- Edge of a vending kiosk's door, all round but for part of the underside. x from the middle, z from the underside, depth from the door's front.
- Its outline matches the cabinet: 599 x 1029, corner radius 75.
- A front panel and a rear frame, both of 1.8 mm steel, are let into it flush. Each has tabs 20 wide at x = ±150 on top, and at z = 260 and 770 on both sides.
- A flat strip closes the underside from x = -209.9 to 209.9.
- Between panel and frame lie a screen and a computer, 56 deep together, with cables behind.
- Two locks in the left side at z = 192 and 832, 35 deep: 19 mm barrels with flats 16 apart, which must not turn with the key.
- The door may be 80 deep at most. 500 a year.

Depth comes first: 1.8 for the panel and 56 for screen and computer, then room for cables. At 66 there are about 8 mm left behind the computer.

The rim is one strip of 1.8 mm DC01, about 2.7 m long, laser cut flat with all its holes, then rolled at four corners to 73.2 inside. Its ends stop at x = ±210 on the underside. A closed ring would take a blank 3.12 m long, more than a 3 m sheet gives, and down there the two seams with the closing strip are out of sight.

Twelve notches, six in each edge, are 20.4 wide and 1.8 deep. The panels' tabs drop into them, which sets panel and rim square to each other before welding, and the joints are ground flush.

The lock holes are 19.2 across with flats 16.2 apart, so the sheet itself keeps the barrels from turning. Long edges are broken by 0.2, since people hold the door here.

The model, in CadQuery:

```python
"""Door rim. y runs toward the wall from the cabinet's front: the door's front lies at y = -69, its rear at y = -3."""

import cadquery as cq

WIDTH = 599
HEIGHT = 1029
CORNER = 75
CASE = 1.8  # casing sheet
EDGE_BREAK = 0.2  # blanks too large to tumble are brushed on both faces at the bench
TAB_W, TAB_PLAY, TAB_X, TAB_Z = 20, 0.4, (-150, 150), (260, 770)  # a panel's tabs lie in the rim's notches, and are welded and ground flush
SEAM = 210  # the rims end here on the underside
HALF = WIDTH / 2
GAP = 3
DOOR_DEPTH = 66
DOOR_FRONT = -GAP - DOOR_DEPTH
LOCK_Y, LOCK_Z = -34, (192, 832)
LOCK_D = 19
LOCK_FLAT = 16


def is_cut_edge(edge):
    """The cut edges on both faces of the sheet, without those across its thickness and the bend lines."""
    along_y = edge.BoundingBox().ylen > DOOR_DEPTH / 2
    at_seam = abs(edge.Center().x) < SEAM + 0.01
    return edge.Length() > CASE + 0.001 and (at_seam or not along_y)


rim = (
    cq.Workplane("XY", origin=(0, DOOR_FRONT, 0))
    .box(WIDTH, DOOR_DEPTH, HEIGHT, centered=(True, False, False))
    .edges("|Y")
    .fillet(CORNER)
    .faces("|Y")
    .shell(-CASE)
    .cut(cq.Workplane("XY", origin=(0, DOOR_FRONT + DOOR_DEPTH / 2, 0)).box(2 * SEAM, 2 * DOOR_DEPTH, 4 * CASE))
)
rim = rim.edges().filter(is_cut_edge).chamfer(EDGE_BREAK)

lock_plane = cq.Workplane("YZ", origin=(-HALF, 0, 0))
lock_points = [(LOCK_Y, z) for z in LOCK_Z]
locks = (
    lock_plane.pushPoints(lock_points)
    .circle(LOCK_D / 2 + 0.1)
    .extrude(CASE)
    .intersect(lock_plane.pushPoints(lock_points).rect(LOCK_FLAT + 0.2, 2 * LOCK_D).extrude(CASE))
)
rim = rim.cut(locks)

# the notches for a panel at each edge
for y in (DOOR_FRONT + CASE, -GAP):
    notches = (
        cq.Workplane("XZ", origin=(0, y, 0))
        .pushPoints([(x, HEIGHT - CASE) for x in TAB_X])
        .rect(TAB_W + TAB_PLAY, 2 * CASE)
        .pushPoints([(x, z) for x in (CASE - HALF, HALF - CASE) for z in TAB_Z])
        .rect(2 * CASE, TAB_W + TAB_PLAY)
        .extrude(CASE)
    )
    rim = rim.cut(notches)

result = rim
```
